- Carries a tape guide roller upright on the deck of a tape drive. The tape's height depends on it.
- Datum: deck top, z 0.
- Deck: cast aluminium, reamed hole of 4.00, 4.5 deep.
- Two ball bearings, 4 x 9 x 4, sit in the roller's ends. The lower one must stand at z 6.8, the upper one ends at z 20.7. Inner rings measure 5.7 outside; outer rings begin at 5.8.
- Above them a coil spring, 4.4 inside and 3.5 long when fitted, preloads the upper inner ring. An M2.5 washer and an M2.5 x 4 screw hold it down.
- Side load 4 N at z 13.75, while threading; under 5 µm of bending.
- Two per drive: 20,000 a year.

Bearing fits and a square shoulder decide this part, so I turn it from 303 stainless bar, which cuts cleanly and needs no plating that would change the fits. Foot, collar and journal can then share one axis.

The foot is 4.03 and presses 4.5 deep into the deck's 4.00 hole. A collar 6.8 high stops it there and sets the lower bearing's height directly. At 5.4 across, the collar touches only the inner ring.

The journal is 3.99, so the bearings slide on and the spring can push the upper ring down to take out the play. It is 17.4 long: 13.9 for roller and bearings and 3.5 for the spring. The washer thus lands on the shaft's end and the preload doesn't depend on how hard the screw is turned.

The end is tapped M2.5, in a hole 6.5 deep. Bending is 4 x 13.75³ / (3 x 193,000 x 12.4) = 0.0014 mm, well inside the limit.

CAD program (CadQuery, mm):

```python
"""Roller shaft. The bearings slide on its journal; a spring on the upper inner ring preloads both against the collar."""

import cadquery as cq

DECK = 10
CART_H = 21.5
SEAT = 13
TAPE_Z = SEAT + CART_H / 2
ROLLER_H = 13.9
COLLAR_D = 5.4
SHAFT_TAP = 6.5
ROLLER_Z, BOSS_Z, SHAFT_FOOT, JOURNAL_D = TAPE_Z - ROLLER_H / 2, 5.5, 4.03, 3.99
ROLLER_SPRING = (5.3, 0.45, 3.5)
JOURNAL_L = ROLLER_H + ROLLER_SPRING[2]

collar = ROLLER_Z - DECK
shaft = (
    cq.Workplane("XY", origin=(0, 0, BOSS_Z - DECK))
    .circle(SHAFT_FOOT / 2)
    .extrude(DECK - BOSS_Z)
    .faces(">Z")
    .workplane()
    .circle(COLLAR_D / 2)
    .extrude(collar)
    .faces(">Z")
    .workplane()
    .circle(JOURNAL_D / 2)
    .extrude(JOURNAL_L)
)
shaft = shaft.faces("<Z").edges().chamfer(0.3)
shaft = shaft.faces(">Z").edges().chamfer(0.2)
shaft = shaft.faces(">Z").workplane().hole(2.5, SHAFT_TAP)

result = shaft
```
